On the rear corner of a delivery robot sits a rocker switch that frees its brakes, so that staff can push it aside. Something must hold this switch under a horizontal deck.

Datum: the line where the switch's panel face meets the plane of the deck's underside. The deck itself ends about 19 mm behind that face.

- Switch centre 30 mm below the deck, facing outward.
- The switch snaps into an opening of 19.4 x 12.9 mm, long side upright. Its catches sit 2.05 mm behind the panel face; its bezel is 21 x 15.
- The deck has two M3 threads, 33 mm behind the face and 24 mm apart; screws come from below.
- A hurried thumb may push with 50 N.
- Indoors; 2,000 a year.

An angle with one bend is the least that joins a level deck to an upright switch. The catches ask for a 2 mm panel, so the whole piece is 2 mm steel sheet, laser-cut, bent and zinc-coated.

The leg is 48 mm high and 36 wide. Around the opening that leaves about 11.5 mm at each side and 8 below. The foot runs 42 mm back, 9 past the screws, and has two 3.4 mm holes.

A push of 50 N, 30 mm below the deck, bends the foot with 1,500 N mm as far as its screws. Beside their holes 29.2 x 2 mm of sheet remain, with a modulus of 19.5 mm³, so the stress is about 77 MPa, which mild sheet bears without setting. The free corners are rounded to 3 mm, because wires and hands pass here.

The model, in CadQuery:

```python
"""Switch bracket, drawn upside down: the deck's underside is z = 0, and the leg rises from it.

The origin is the middle of the datum line; X points outward.
"""

import cadquery as cq

PUSH_Z = 190
CLEAR = {2: 2.4, 3: 3.4, 4: 4.5, 5: 5.5, 6: 6.6, 8: 9}  # ISO 273 clearance holes
DECK_Z = 220
BRACKET_T = 2
PUSH_FOOT, PUSH_W, PUSH_SCREWS = 42, 36, [(-33, 12), (-33, -12)]
ROCKER = (19.4, 12.9)
CORNER = 3

rocker_up = DECK_Z - PUSH_Z
high = rocker_up + PUSH_W / 2

# An angle whose outer faces meet in the Y axis; its foot lies behind
bracket = (
    cq.Workplane("XZ")
    .polyline([
        (-PUSH_FOOT, 0),
        (0, 0),
        (0, high),
        (-BRACKET_T, high),
        (-BRACKET_T, BRACKET_T),
        (-PUSH_FOOT, BRACKET_T),
    ])
    .close()
    .extrude(PUSH_W / 2, both=True)
)

# The bend, and round corners at the ends
bracket = (
    bracket
    .edges("|Y").edges(cq.selectors.NearestToPointSelector((-BRACKET_T, 0, BRACKET_T)))
    .fillet(BRACKET_T)
    .edges("|Y").edges(cq.selectors.NearestToPointSelector((0, 0, 0)))
    .fillet(2 * BRACKET_T)
    .edges("(|X and >Z) or (|Z and <X)")
    .fillet(CORNER)
)

screws = cq.Workplane("XY").pushPoints(PUSH_SCREWS).circle(CLEAR[3] / 2).extrude(BRACKET_T)
rocker = (
    cq.Workplane("YZ", origin=(0, 0, rocker_up))
    .rect(ROCKER[1], ROCKER[0])
    .extrude(-BRACKET_T)
)

result = bracket.cut(screws).cut(rocker)
```
